Rinse water and food scraps from a tilting wok fall through an opening in a counter. We need the front, floor and back of the trough below it; two flat 1 mm side plates close its ends.

Requirements, with y measured rearward from the cabinet's front and depths from the counter's underside:
- The counter's opening is 332 mm wide and runs from y −108 to 386. The trough must close tightly against the stainless sheet around it.
- The side plates' outer faces are 340 mm apart.
- A cross sheet at y 0 to 1.5 has a notch for the trough that is 34.5 mm deep.
- The drain pipe, 40 mm outside and 37 mm bore, meets the floor from below at y 335, at a depth of 80 mm.
- Water lands between y −8 and 160 and must run off by itself.
- It must hold when brim-full with the drain blocked. Salt, grease, hot water.
- 400 a year.

The water lands at the front and the drain is at the rear, so the floor has to fall under a shallow notch and still reach 80 mm. One strip of 1 mm 304 does this: a 14 mm front, a floor that drops 66 mm over 392 mm (about 1 in 6), a level stretch of 110 mm round the drain, and an 80 mm back. At the cross sheet the floor is 33 mm deep, so it passes the notch with over 1 mm to spare.

Laser cutting and three open bends make it, with no tool of its own. The strip is 338 mm wide, which leaves room for a 1 mm side plate at each end, and those seams are the only ones besides the counter's and the drain's. The 37 mm hole matches the pipe's bore, so no ledge holds scraps. Brim-full it carries about 9 litres, a light load for a trough welded all round.

CAD program (CadQuery, mm):

```python
"""Residue tank."""

import cadquery as cq

SKIN = 1.5
PANEL = 1
TANK_W, TANK_Y, TANK_DEEP, TANK_KNEE = 340, (-112, 390), (14, 80), 280  # reaches forward under the pouring lip and falls to the rear
DRAIN_D = 40
DRAIN_Y = (335, 735)


def trough(top):
    """The side profile of the tank, closed at level top."""
    return cq.Workplane("YZ").polyline([
        (TANK_Y[0], top),
        (TANK_Y[0], -TANK_DEEP[0]),
        (TANK_KNEE, -TANK_DEEP[1]),
        (TANK_Y[1], -TANK_DEEP[1]),
        (TANK_Y[1], top),
    ]).close()


def make_residue_tank():  # front, floor and back in one strip
    bends = "|X and (not >Z)"
    outside = trough(0).extrude(TANK_W / 2 - PANEL, both=True).edges(bends).fillet(2 * PANEL)
    inside = trough(2 * PANEL).offset2D(-PANEL).extrude(TANK_W / 2, both=True).edges(bends).fillet(PANEL)
    drain = (
        cq.Workplane("XY", origin=(0, DRAIN_Y[0], -TANK_DEEP[1]))
        .circle(DRAIN_D / 2 - SKIN)
        .extrude(TANK_DEEP[1])
    )
    return outside.cut(inside).cut(drain)


result = make_residue_tank()
```
